Where a robot's right arm leaves the trunk, a fixed ring covers the rough armhole. It is split, and this is the front piece. Distances are outboard from the robot's middle; the ring's axis is the shoulder axis.

- The trunk's covers part in a plane 16 mm in front of the shoulder axis. The ring must part there too, with a 0.8 mm gap, so that the front cover comes off with the arm in place.
- It is glued to the front cover's curved outer surface, whose half width is about 182 mm at shoulder height. The armhole is about 98 mm high.
- A sleeve of 76 mm diameter turns inside the ring, from 174 mm outward.
- The arm's ball begins at 194 mm and mustn't touch.
- Hands and bags brush against it; it carries nothing else.
- 120 a year.

The ring has to end on a doubly curved cover. Trimming a formed or turned ring to that line would be slow handwork. Sintered PA12 comes out with the curve already in it, 0.15 mm off the surface for the glue.

At 126 mm outside diameter it covers the 98 mm armhole with about 14 mm to spare above and below. The 84 mm hole leaves 4 mm round the turning sleeve. A raised lip, 96 mm across, brings the face out to 190 mm. The sleeve starts 16 mm behind that face, so nobody sees into the trunk, and the ball still has 4 mm.

The section is a shallow cup: a 3 mm face and a 4 mm rim that runs back to the cover. The rim gives the glue its width and keeps the thin face from flexing under a hand.

The split lies ahead of the axis, so this piece is less than half a ring and pulls straight forward past the sleeve. It is painted to match the cover.

The model, in build123d:

```python
"""Shoulder ring front right.

The origin is on the floor under the robot's middle, z up. The robot faces -y and its right is -x.
The shoulder axis runs along x at y = 16, z = 1140; the covers part at y = 0. The ring is built on the left and mirrored.
"""

import functools
import math
from bisect import bisect
from itertools import accumulate
from build123d import *

FRONT = -1
CUT, KEEP = Mode.SUBTRACT, Mode.INTERSECT
BOND = 0.15  # glue line
SEAM = 0.8
LEAN = 0.046
TRUNK = [(156, 253, 246, 284, 2.9, 2.28), (166, 262, 256, 290, 2.9, 2.28), (180, 271, 266, 296, 2.9, 2.28), (200, 274, 267, 296, 2.9, 2.28), (235, 269, 257, 285, 2.95, 2.26), (290, 255, 239, 261, 3, 2.24),
         (360, 226, 210, 226, 3, 2.25), (440, 190, 177, 184, 3, 2.3), (520, 161, 154, 149, 2.95, 2.3), (600, 141, 143, 123, 2.9, 2.3),
         (680, 132, 145, 108, 2.85, 2.3), (760, 134, 153, 102, 2.77, 2.3), (840, 144, 162, 106, 2.7, 2.3), (920, 156, 168, 116, 2.65, 2.35),
         (1000, 165, 169, 128, 2.6, 2.5), (1075, 172, 162, 135, 2.5, 2.6), (1140, 182, 147, 134, 2.4, 2.65), (1180, 180, 126, 127, 2.3, 2.65),
         (1206, 167, 98, 116, 2.1, 2.5), (1228, 130, 68, 99, 2, 2.3), (1243, 80, 45, 72, 2, 2), (1253, 36, 26, 34, 2, 2)]
TAB_W = 12
SHOULDER = (248, 16, 1140)
RING = dict(d=126, hole=84, face=185, boss=96, boss_face=190)
NECK = [(-54, 41, 41, 41, 2, 2), (-42, 47, 47, 47, 2, 2), (-24, 54, 54, 54, 2, 2), (5, 57, 57, 57, 2, 2), (32, 56, 56, 58, 2, 2), (56, 60, 55, 66, 2, 2.1), (80, 70, 52, 82, 2, 2.2), (100, 80, 50, 94, 2, 2.25)]
HELMET = [(140, 98, 156, 105, 2.3, 2.3), (168, 99, 156, 106, 2.3, 2.3), (197, 94, 147, 101, 2.3, 2.3), (222, 81, 127, 87, 2.25, 2.2), (241, 59, 95, 63, 2.1, 2.1),
          (252, 33, 53, 35, 2, 2), (256, 7, 11, 8, 2, 2)]
BROW = [(76, 82, 140, 89, 2.3, 2.3), (90, 87, 145, 94, 2.3, 2.3), (115, 94, 152, 101, 2.3, 2.3)]


class Skin:
    """A smooth skin through rows of level sections, and the solids that lie a given depth inside it."""

    def __init__(self, rows, lean=0.0):
        self.rows, self.lean = sorted((*row, 0, 0)[:8] for row in rows), lean
        pairs = list(zip(self.rows, self.rows[1:]))
        steps = [math.hypot(b[0] - a[0], max(abs(v - u) for u, v in zip(a[1:4], b[1:4]))) for a, b in pairs]
        rates = [[(v - u) / h for u, v in zip(a, b)] for (a, b), h in zip(pairs, steps)]
        self.slopes, self.run = [rates[0], *rates], [0, *accumulate(steps)]
        for _ in range(30):  # settles to a cubic spline, whose curvature has no steps
            for k, (h, g) in enumerate(zip(steps, steps[1:])):
                self.slopes[k + 1] = [((3 * p - a) * g + (3 * q - b) * h) / (2 * (h + g)) for p, q, a, b in zip(rates[k], rates[k + 1], self.slopes[k], self.slopes[k + 2])]
            for end, near in ((0, 1), (-1, -2)):
                self.slopes[end] = [2 * p - a for p, a in zip(rates[end], self.slopes[near])]

    def on(self, s, turn):
        k = min(max(bisect(self.run, s) - 1, 0), len(self.rows) - 2)
        h = self.run[k + 1] - self.run[k]
        t = (s - self.run[k]) / h
        wa, wp, wb, wq = (1 + 2 * t) * (1 - t) ** 2, t * (1 - t) ** 2 * h, t * t * (3 - 2 * t), t * t * (t - 1) * h
        z, half, front, rear, full_front, full_rear, y, x = (wa * a + wp * p + wb * b + wq * q for a, b, p, q in zip(*self.rows[k:k + 2], *self.slopes[k:k + 2]))
        across, ahead = math.sin(math.radians(turn)), math.cos(math.radians(turn))
        deep, n = (front, full_front) if ahead > 0 else (rear, full_rear)
        r = (abs(across) ** n + abs(ahead) ** n) ** (-1 / n)
        return x + (half - self.lean * deep * abs(ahead) * r) * across * r, y - deep * ahead * r, z

    def facing(self, s, turn):
        u, v = ([b - a for a, b in zip(self.on(s - e, turn - f), self.on(s + e, turn + f))] for e, f in ((0, 0.01), (0.01, 0)))
        n = (u[1] * v[2] - u[2] * v[1], u[2] * v[0] - u[0] * v[2], u[0] * v[1] - u[1] * v[0])
        return tuple(c / math.hypot(*n) for c in n)

    def point(self, s, turn, depth=0):
        return tuple(p - depth * n for p, n in zip(self.on(s, turn), self.facing(s, turn))) if depth else self.on(s, turn)

    def station(self, z, turn, depth=0):
        """How far up the rows the skin reaches the height z."""
        low, high = 0, self.run[-1]
        below, above = (self.point(s, turn, depth)[2] - z for s in (low, high))
        if below >= 0 or above <= 0:
            return low if below >= 0 else high
        while True:
            s = (low * above - high * below) / (above - below)
            miss = self.point(s, turn, depth)[2] - z
            if abs(miss) < 0.002:
                return s
            low, below, high, above = (s, miss, high, above * 0.8) if miss < 0 else (low, below * 0.8, s, miss)

    def level(self, z, turn, depth=0):
        return (*self.point(self.station(z, turn, depth), turn, depth)[:2], z)

    def seat(self, z, turn, depth=0):
        """The plane that faces out of the skin at height z, turn degrees round from the front."""
        s = self.station(z, turn)
        normal = Vector(self.facing(s, turn))
        return Plane(self.point(s, turn, depth), x_dir=Vector(0, 0, 1).cross(normal), z_dir=normal)

    def tab(self, z, turn, wall, below, above):
        """The plane of a flat tab that just touches the inside of the wall."""
        seat, reach = self.seat(z, turn, wall), math.dist(self.level(z, turn + 1, wall), self.level(z, turn, wall))
        spots = [(z + v * seat.y_dir.Z, turn + u / reach) for u in span(TAB_W) for v in (-below, 0, above)]
        return seat.offset(min(seat.to_local_coords(Vector(self.level(*spot, wall))).Z for spot in spots))

    def heights(self, z0, z1, depth, count):
        low, high = self.station(z0, 90, depth), self.station(z1, 90, depth)
        return [z0, *(self.point(low + (high - low) * k / count, 90, depth)[2] for k in range(1, count)), z1]

    def ring(self, z, depth=0, around=48):
        return Wire(Edge.make_spline([self.level(z, 180 + 360 * k / around, depth) for k in range(around)], periodic=True, parameters=list(range(around + 1))))

    @functools.cache
    def solid(self, z0, z1, depth=0, count=12, around=48):
        return Solid.make_loft([self.ring(z, depth, around) for z in self.heights(z0, z1, depth, count)])

    def slim(self, z0, z1, depth=0, count=10):
        return self.solid(z0, z1, depth, count, 20)


trunk, helmet, skull = (Skin(rows, LEAN) for rows in (TRUNK, BROW + HELMET, NECK + HELMET))


def block(xs, ys, zs, mode=Mode.ADD):
    add(Solid.make_box(*(abs(b - a) for a, b in (xs, ys, zs)), Plane((min(xs), min(ys), min(zs)))), mode=mode)


def turned(profile, mode=Mode.ADD):
    """Revolves (radius, z) corners about z."""
    add(Solid.revolve(Face(Wire.make_polygon([(r, 0, z) for r, z in profile])), 360, Axis.Z), mode=mode)


def span(size):
    return -size / 2, size / 2


def aim(at, way):
    """A place whose z points that way."""
    return Location(Plane(tuple(at), z_dir=way))


X = Vector(1, 0, 0)


@functools.cache
def shoulder_ring(way):
    """Parted like the shells, so that these come off with the arm in place."""
    rim, hole = RING["d"] / 2, RING["hole"] / 2
    with BuildPart() as cup:
        turned([(hole, RING["boss_face"] - 3), (hole, RING["boss_face"]), (RING["boss"] / 2 - 2, RING["boss_face"]), (RING["boss"] / 2, RING["face"]), (rim - 4, RING["face"] - 1),
                (rim, RING["face"] - 5), (rim, 130), (rim - 4, 130), (rim - 4, RING["face"] - 6), (rim - 6, RING["face"] - 4), (hole + 3, RING["face"] - 3)])
    with BuildPart() as piece:
        add(aim((0, *SHOULDER[1:]), X) * cup.part)
        block((0, 300), (way * SEAM / 2, way * 200), (1000, 1300), KEEP)
        add(trunk.solid(1050, 1230, -BOND, 14), mode=CUT)
    return piece.part


part = shoulder_ring(FRONT)

with BuildPart() as piece:
    add(part)
    mirror(about=Plane.YZ, mode=Mode.REPLACE)

result = piece.part
```
